The main breaker sits inside a closed cabinet, and its handle is on the cart's side. We need the link that turns one with the other.

Count from the mouth of the breaker's socket, straight outward:

- Breaker: socket for a 10 mm square, 10.2 wide, reaching 20 inward.
- Cabinet wall at 103: a sealed bushing, bore 14.1, with an O-ring 14 x 2.
- Girder: from 330 to 700 the link runs inside a tube, 16 clear at its narrowest.
- Handle: the same square socket, from 686 to 700.

It is pushed in from the side of the cart, through the bushing, after the cabinet is in place. Assume 10 N m from a strong hand; the handle should not lag noticeably. Damp air and scale reach the outer part. 40 a year.

The O-ring wants a smooth round shaft and the sockets want squares. A 14 mm bright bar gives both: a 10.1 mm square is 14.3 across its corners, so the ends keep almost full corners. Stainless 303 stays smooth under the O-ring and mills easily.

The bar is sawn to 717, +0/-1. From the bottom of one socket to the bottom of the other it is 720, but a bar of that length would have no end play, and a minus tolerance alone would not cure it: the girder is welded and the cabinet bolted on, so the distance can come out some 3 mm short, and the bar would then keep the handle from seating. If the distance comes out 3 mm long instead, the handle still grips 7 of its 14. Each end gets four flats, 25 long, more than either socket is deep.

The flats run out at 30°, over 3.4 mm. A square step would cut the O-ring as the shaft is pushed through; the ramp spreads it gently. A plain tip would not: its four corners would stand sharp at the full 14, and the ring in its groove is only about 13.3 wide, so they would nick it first. The end that goes in first therefore has a turned cone, from 12 at the tip to 14 over 3 mm, and the long edges of its square are stoned smooth. The cone also shows which end that is; it takes 3 of the 20 that the breaker's socket grips.

At 10 N m the bar twists by 10,000 x 717 / (77,000 x 3,771) = 0.025 rad, or 1.4°, which nobody feels at the handle. The sockets add more: a 10 mm square turns 2.4° in a socket of 10.2 before it bites the other way, so 4.7° in the two. With such squares the handle would lag by about 6° when it is turned back, and a hand feels that. The squares are therefore milled to 10.1 across flats, +0.03/-0, which halves the play and leaves 2.4 + 1.4 = 3.8°, about 4% of a quarter turn. They still slide into 10.2.

The model, in OpenSCAD:

```openscad
/* Breaker shaft. Bright round bar, on which the O-ring runs; a cone on its inner end, and ramps where the flats of its square ends run out, lead it through the ring.
z = 0 is its inner end, at the bottom of the breaker's socket, 20 inward of the socket's mouth; z points outward, to the handle. */

$fn = 96;
eps = 0.01;

PLATE = 20;
WHEEL_X = 765;
BOX_OFFSET = 165;
WEB_OFFSET = 50;
OUTER_WEB_X = WHEEL_X + BOX_OFFSET + WEB_OFFSET;
SIDE_X = OUTER_WEB_X + PLATE / 2;
OUTLET_Y = 200;
OUTLET_PROUD = 10;
MAIN_BREAKER = [-240, -OUTLET_Y, 110, 100, 230];  // x, y, width, depth and height
// the round shaft to the handle on the left girder, with square ends and their run-out angle
BREAKER_SHAFT = 14;
SHAFT_SQUARE = 10.1;
SQUARE_L = 25;
SQUARE_RAMP = 30;
BREAKER_HUB = [30, 10];
SHAFT_SOCKET = 20;
SHAFT_END_PLAY = 3;  // the welded girder and the bolted cabinet can come out this much too close
// cone on the end that goes in first; the long edges of its square are stoned smooth
TIP_D = 12;
TIP_L = 3;

BREAKER_HUB_X = MAIN_BREAKER[0] - MAIN_BREAKER[3] / 2 - BREAKER_HUB[1];
BREAKER_SHAFT_L = SIDE_X + OUTLET_PROUD + BREAKER_HUB_X + SHAFT_SOCKET - SHAFT_END_PLAY;

r = BREAKER_SHAFT / 2;
flat = SHAFT_SQUARE / 2;

module bar() {
    rotate_extrude()
        polygon([[0, 0], [TIP_D / 2, 0], [r, TIP_L], [r, BREAKER_SHAFT_L], [0, BREAKER_SHAFT_L]]);
}

// What is cut away around the square at z = 0, with its ramps
module square_end() {
    for (a = [0 : 90 : 270])
        rotate([0, 0, a])
            rotate([90, 0, 0])
                linear_extrude(height = 2 * r, center = true)
                    polygon([
                        [flat, -eps],
                        [r + 1, -eps],
                        [r + 1, SQUARE_L + (r + 1 - flat) / tan(SQUARE_RAMP)],
                        [flat, SQUARE_L]
                    ]);
}

difference() {
    bar();
    square_end();
    translate([0, 0, BREAKER_SHAFT_L])
        mirror([0, 0, 1])
            square_end();
}
```
